Two of these plates, 22 mm apart inside, carry one soft finger of a gripper and swing it. Origin at the pivot, x outward, y up along the finger.

- Pivot pin at (0, 0) and drive pin at (-18, -1.5). The pins' ends are 2 mm long; in one plate they measure 3.02 mm and are pressed in, in the other 2.98 mm and slip.
- The finger's root is centred at x = -3.2 and has four cross holes at y = -16, 7.2 mm apart. It must also fit one pitch further out.
- A post 9.6 mm thick hangs from above to the pivot, between the plates. They swing from 14 degrees outward to 18 inward.
- A hub disc 28 mm across runs on the gripper's axis, 43.2 mm inboard.

The drive pin brings up to 101 N per pair, and fruit presses the finger outward with 20 N, 71 mm below the pivot. The soft root mustn't be crushed, nor the joints pinched. We need 3,000 a year, all interchangeable.

One flat pattern serves both sides of every finger, so it is laser-cut from 2 mm 6061-T6. The two pin holes are cut small, then reamed to 3 mm in a jig, because all plates must match. Last, a deburring cutter chamfers the pin holes and the whole outline by 0.3 mm on both faces. Half of 101 N on 1.4 mm of hole between chamfers is 12 MPa, and the pins don't turn there.

Four 3.4 mm holes at 7.2 mm pitch match the finger's root. Bolts in the outer two hold it 21.6 mm apart; the row also takes the finger one pitch further out.

A third bolt hole near the pivot, at (8.2, 1.1), keeps the plates parallel at the joints. With a 4.5 mm spacer sleeve there, the post is cleared by 0.6 mm at full opening. All bolts clamp on 22 mm sleeves, so neither root nor joints are squeezed.

The outline follows the holes, about 41 × 29 mm, with a 5.6 mm lobe round the drive pin. It ends well short of the hub disc.

The model, in CadQuery:

```python
"""Side plate."""

from math import cos, hypot, radians, sin, sqrt, tan
import cadquery as cq

PIN_D = 3  # the reamed holes for the pivot pin and the drive pin
LEAD_IN = 0.3
M3, M4, M5, M6 = 3, 4, 5, 6
CLEAR = {M3: 3.4, M4: 4.5, M5: 5.5, M6: 6.6}
PLATE_T = 2
DRIVE_PIN = (-18, -1.5)
TIE_BOLT = (8.2, 1.1)  # its sleeve lies bare between the plates, 0.6 clear of the post
FINGER_X, ROW_Y, ROW_PITCH, ROW_COUNT = -3.2, -16, 7.2, 4
BOLT_HOLE = CLEAR[M3]
PLATE_FOOT, LOBE_R, LOBE_LEAN, FOOT_R, NECK_R = -22.5, 5.6, 9, 1, 5
PLATE_CORNERS = [(14.2, PLATE_FOOT, 1.5), (17.6, -5.3, 3), (8.5, 6.7, 2), (-2.5, 5.6, 6), (-6, 2.9, 5)]  # x, y, radius
PLATE_NECK = (-15, 2.3)
ROW_X = [(k - (ROW_COUNT - 1) / 2) * ROW_PITCH for k in range(ROW_COUNT)]


def swung(point, angle):
    """The point turned anticlockwise about the origin by angle, in degrees."""
    a = radians(angle)
    return point[0] * cos(a) - point[1] * sin(a), point[0] * sin(a) + point[1] * cos(a)


def lobe_crossing(inner, outer):
    """Where the line from inner, a point within the lobe, to outer leaves the lobe."""
    length = hypot(outer[0] - inner[0], outer[1] - inner[1])
    ux, uy = (outer[0] - inner[0]) / length, (outer[1] - inner[1]) / length
    wx, wy = inner[0] - DRIVE_PIN[0], inner[1] - DRIVE_PIN[1]
    along = wx * ux + wy * uy
    t = -along + sqrt(along**2 - wx**2 - wy**2 + LOBE_R**2)
    return inner[0] + t * ux, inner[1] + t * uy


def plate_blank():
    side = swung((-LOBE_R, 0), LOBE_LEAN)
    touch = (DRIVE_PIN[0] + side[0], DRIVE_PIN[1] + side[1])
    foot = (touch[0] + (touch[1] - PLATE_FOOT) * tan(radians(LOBE_LEAN)), PLATE_FOOT)
    neck = lobe_crossing(PLATE_NECK, PLATE_CORNERS[-1][:2])
    blank = (
        cq.Workplane("XY")
        .polyline([foot, *[corner[:2] for corner in PLATE_CORNERS], neck])
        .threePointArc((DRIVE_PIN[0], DRIVE_PIN[1] + LOBE_R), touch)
        .close()
        .extrude(PLATE_T)
    )
    for x, y, radius in [(*foot, FOOT_R), *PLATE_CORNERS, (*neck, NECK_R)]:
        blank = blank.edges(cq.selectors.NearestToPointSelector((x, y, PLATE_T / 2))).fillet(radius)
    return blank


PLATE_HOLES = [(FINGER_X + x, ROW_Y) for x in ROW_X] + [TIE_BOLT]
PLATE_PINS = [(0, 0), DRIVE_PIN]

result = (
    plate_blank()
    .faces(">Z")
    .workplane(origin=(0, 0, 0))
    .pushPoints(PLATE_PINS)
    .hole(PIN_D)
    .faces("|Z")
    .edges()
    .chamfer(LEAD_IN)  # the pin holes and all round the outline
    .faces(">Z")
    .workplane(origin=(0, 0, 0))
    .pushPoints(PLATE_HOLES)
    .hole(BOLT_HOLE)
)
```
